Each wheel of a tracked pool robot turns on two ball bearings. We need the part between these and the chassis, 160,000 a year.

Distances count outward from the chassis' side face, along the axle. The chassis has a round stub, 9.5 mm thick at its base and 9.0 at its end, 26 mm out, with a hole for a 4 mm screw. The screw's washer, 15 mm across, bears at 39 mm. The inner bearing has a 17 mm bore and lies from 9 to 16 mm; the outer has a 12 mm bore and lies from 33 to 39 mm.

A gear turns close by: from 3.5 mm outward it comes within 19.5 mm of the axle's centre. The bush beside it stays 24.5 mm away.

The track pulls the wheel sideways to the axle with up to 110 N, 33 mm out. Everything runs wet, in chlorinated water.

The stub alone is too slender for 110 N at 33 mm, so this sleeve takes the bending and spreads it over the chassis' wall. Its foot is a flange of 40 mm diameter. The gear passes over that flange from 3.5 mm outward, so the flange is only 2.7 mm thick.

Just outside the flange the sleeve is 19.2 mm thick round a 9.7 mm bore, with a section modulus of about 650 mm³. The moment there is 110 x 30 = 3.3 N·m, which gives 5 MPa. At the inner bearing's seat, 17 mm thick, it is 6 MPa. Glass-filled PP is stiff enough, doesn't rust and moulds in one piece.

Each bearing seat is 0.02 mm under the bore and ends at a shoulder. The sleeve stops 0.1 mm short of the outer bearing's face, so the washer clamps the bearing's inner ring and, through its shoulder, the sleeve. The bore tapers with the stub and fits it within about 0.15 mm.

The part in build123d (millimetres):

```python
"""Axle sleeve."""

from build123d import *

CLEAR_D = 4.4
INNER_BEARING, OUTER_BEARING = (17, 30, 7), (12, 24, 6)  # 6903 and 6901: bore, outside, width
INNER_BEARING_OUT, OUTER_BEARING_OUT = 9, 33
AXLE_END_OUT = OUTER_BEARING_OUT + OUTER_BEARING[2]


def outline(points, plane=Plane.XY, radius=0):
    """A polygon on a plane, facing as the plane does, with its corners rounded."""
    area = sum(a[0] * b[1] - a[1] * b[0] for a, b in zip(points, [*points[1:], points[0]]))
    face = Face(Wire.make_polygon(points if area > 0 else points[::-1]))
    return plane * (face.fillet_2d(radius, face.vertices()) if radius else face)


big, small = INNER_BEARING[0] / 2 - 0.01, OUTER_BEARING[0] / 2 - 0.01
with BuildPart() as sleeve:
    section = [(4.85, 0), (20, 0), (20, 2.7), (big + 1.1, 2.7), (big + 1, INNER_BEARING_OUT), (big, INNER_BEARING_OUT), (big, INNER_BEARING_OUT + INNER_BEARING[2]), (big - 0.3, INNER_BEARING_OUT + INNER_BEARING[2] + 0.5),
               (small + 1.4, OUTER_BEARING_OUT), (small, OUTER_BEARING_OUT), (small, AXLE_END_OUT - 0.6), (small - 0.4, AXLE_END_OUT - 0.1), (CLEAR_D / 2 + 0.1, AXLE_END_OUT - 0.1), (CLEAR_D / 2 + 0.2, OUTER_BEARING_OUT - 1), (4.5, OUTER_BEARING_OUT - 3)]
    revolve(outline(section, Plane.XZ), Axis.Z)

result = sleeve.part
```
